- Hollow spindle that two opposed racks turn through 190° to swing a gripper head.
- Positions are along its axis from the housing's front face, plus toward the head.
- Racks: module 0.8, 20°, pitch lines 8.8 mm either side of the axis, centred at −15, teeth 9.3 mm wide at the pitch line. They are already in place when the spindle enters from the front.
- Bearings: 15 mm bore from −6.5 to 0.5; 12 mm bore from −29 to −23.
- A turntable with 14 mm bore, from 0.5 to 8.5, is fixed to it. Two radial holes in the turntable, at 3.6, run on into the spindle: one for a 2.5 mm locking pin and, opposite, a 2.6 mm punch hole. An adapter with 12 mm bore is centred just in front.
- A 6 mm rod slides through without turning.
- Loads at 8 bar: 141 N per mesh, 1.0 N·m, 337 N thrust either way.
- Greased; 400 needed yearly.

The pitch lines give a 17.6 mm pitch circle, so 22 teeth. Tooth bending is low, 141 / (9.3 × 0.8 × 0.33) = 57 MPa. Wear decides the steel: 16MnCr5, turned, hobbed, case-hardened on the teeth and ground on the journals.

Everything in front of the teeth stays below their 15.6 mm root circle, apart from a narrow shoulder that the hob cuts through. The hob can then run out over the 15 mm journal. A turntable in one piece with the spindle would block it.

Behind the teeth, a 15.5 mm collar goes in ahead of them. It passes the rack tips with 0.25 mm to spare and rolls both racks square. A circlip groove at the end of the 12 mm journal holds the rear bearing. The 14 mm seat is 0.04 mm oversize for a press fit, with cross holes for a locking pin and a punch. The 6.5 mm bore clears the rod.

The part in CadQuery (millimetres):

```python
"""Pinion."""

import math
import cadquery as cq

SIDES = (1, -1)
LEAD = 0.3  # lead-in chamfer of seats and spigots
PILOT_FIT = 0.03
PRESS_FIT = 0.04
PIN_FIT = 0.02
JOURNAL_FIT = 0.005  # journals k5; the outer rings slide into H7 seats, so the bearings keep their clearance


def land(d, z0, z1, start=0.0, end=0.0):
    """(diameter, z) corners of one step of a turned outline, with chamfers; negative chamfers open a bore."""
    first = [(d - 2 * start, z0), (d, z0 + abs(start))] if start else [(d, z0)]
    return first + ([(d, z1 - abs(end)), (d - 2 * end, z1)] if end else [(d, z1)])


FRONT_BEARING = (15, 28, 7)  # 6902, for 560 N of thrust
REAR_BEARING = (12, 24, 6)  # 6901, for 365 N of thrust
MODULE, TEETH, PRESSURE_ANGLE, BACKLASH = 0.8, 22, 20, 0.04
PITCH_R = MODULE * TEETH / 2
TOOTH_PITCH = math.pi * MODULE
TIP_D = MODULE * (TEETH + 2)
FRONT_BEARING_Z, REAR_SHOULDER = -6.5, -23
END_PLAY = 0.03
TABLE_FACE = 8.5
TABLE_BORE, SHOULDER_D = 14, 17.5  # pressed on the pinion, since a hob needs room to run out
TABLE_HUB = FRONT_BEARING_Z + FRONT_BEARING[2]
LOCK_PIN = 2.5
LOCK_PIN_Z = 3.6
LOCK_PIN_ANGLE = 30
PUNCH_HOLE = 2.6
LOCK_WAYS = [(s * math.cos(math.radians(LOCK_PIN_ANGLE)), s * math.sin(math.radians(LOCK_PIN_ANGLE)), 0) for s in SIDES]


def cross_holes(outside, depth):
    """The lock pin's hole and the punch's, from this diameter inward."""
    holes = []
    for d, way in zip((LOCK_PIN - PIN_FIT, PUNCH_HOLE), LOCK_WAYS):
        mouth = (-way[0] * outside / 2, -way[1] * outside / 2, LOCK_PIN_Z)
        plane = cq.Plane(origin=mouth, xDir=(0, 0, 1), normal=way)
        holes.append(cq.Workplane(plane).circle(d / 2).extrude(depth))
    return holes


CLIP_THICK, CLIP_GROOVE = 1, 1.1
PINION_STEPS = (REAR_SHOULDER - END_PLAY, FRONT_BEARING_Z, TABLE_HUB - 0.3)  # the shoulders of both inner rings, and the start of the turntable's seat
REAR_BEARING_Z = PINION_STEPS[0] - REAR_BEARING[2]
PINION_BACK, PINION_NOSE, PINION_FRONT, PINION_BORE, PINION_PILOT = -31.1, TABLE_FACE - 0.2, 9.7, 6.5, 12
PINION_COLLAR = 15.5  # goes in ahead of the teeth, and rolls both racks square
TEETH_Z0, TEETH_Z1, TEETH_LEAD = -20.5, -7, 0.8
JOURNALS = (REAR_BEARING[0] + JOURNAL_FIT, FRONT_BEARING[0] + JOURNAL_FIT, TABLE_BORE + PRESS_FIT, PINION_PILOT - PILOT_FIT)
GROOVE_D, GROOVE_Z = 11.5, REAR_BEARING_Z - CLIP_THICK  # DIN 471
PINION_OUT = (land(JOURNALS[0], PINION_BACK, GROOVE_Z, LEAD) + land(GROOVE_D, GROOVE_Z, GROOVE_Z + CLIP_GROOVE)
              + land(JOURNALS[0], GROOVE_Z + CLIP_GROOVE, PINION_STEPS[0]) + land(PINION_COLLAR, PINION_STEPS[0], TEETH_Z0, 0.6)
              + land(TIP_D, TEETH_Z0, TEETH_Z1, TEETH_LEAD, LEAD) + land(SHOULDER_D, TEETH_Z1, PINION_STEPS[1])
              + land(JOURNALS[1], PINION_STEPS[1], PINION_STEPS[2] - 0.5) + land(JOURNALS[2], PINION_STEPS[2], PINION_NOSE, end=LEAD)
              + land(JOURNALS[3], PINION_NOSE, PINION_FRONT, end=LEAD))
PINION_HOLE = land(PINION_BORE, PINION_BACK, PINION_FRONT, end=-LEAD)  # rod passage


def tooth_gaps():
    """The involute gaps of the pinion, with a tooth on X."""
    base, root, outer = PITCH_R * math.cos(math.radians(PRESSURE_ANGLE)), PITCH_R - 1.25 * MODULE, TIP_D / 2 + 0.2

    def involute(r):
        angle = math.acos(min(base / r, 1))
        return math.tan(angle) - angle

    def flank(r, side):
        angle = (TOOTH_PITCH / 4 + BACKLASH / 2) / PITCH_R + involute(r) - involute(PITCH_R)
        return r * math.cos(angle), side * r * math.sin(angle)

    radii = [base + (outer - base) * k / 5 for k in range(6)]
    gap = (
        cq.Workplane("XY", origin=(0, 0, TEETH_Z0))
        .moveTo(*flank(radii[0], 1))
        .spline([flank(r, 1) for r in radii[1:]], includeCurrent=True)
        .lineTo(*flank(radii[-1], -1))
        .spline([flank(r, -1) for r in radii[-2::-1]], includeCurrent=True)
        .lineTo(root, -0.3 * MODULE)
        .lineTo(root, 0.3 * MODULE)
        .close()
        .extrude(PINION_STEPS[1] - TEETH_Z0)
        .val()
    )
    return cq.Workplane("XY").polarArray(0, 180 / TEETH, 360, TEETH).eachpoint(lambda loc: gap.moved(loc))


part = (
    cq.Workplane("XZ")
    .polyline([(d / 2, z) for d, z in PINION_OUT + PINION_HOLE[::-1]])
    .close()
    .revolve(360, (0, 0), (0, 1))
    .cut(tooth_gaps())
)
for hole in cross_holes(JOURNALS[2], 4.5):
    part = part.cut(hole)

result = part
```
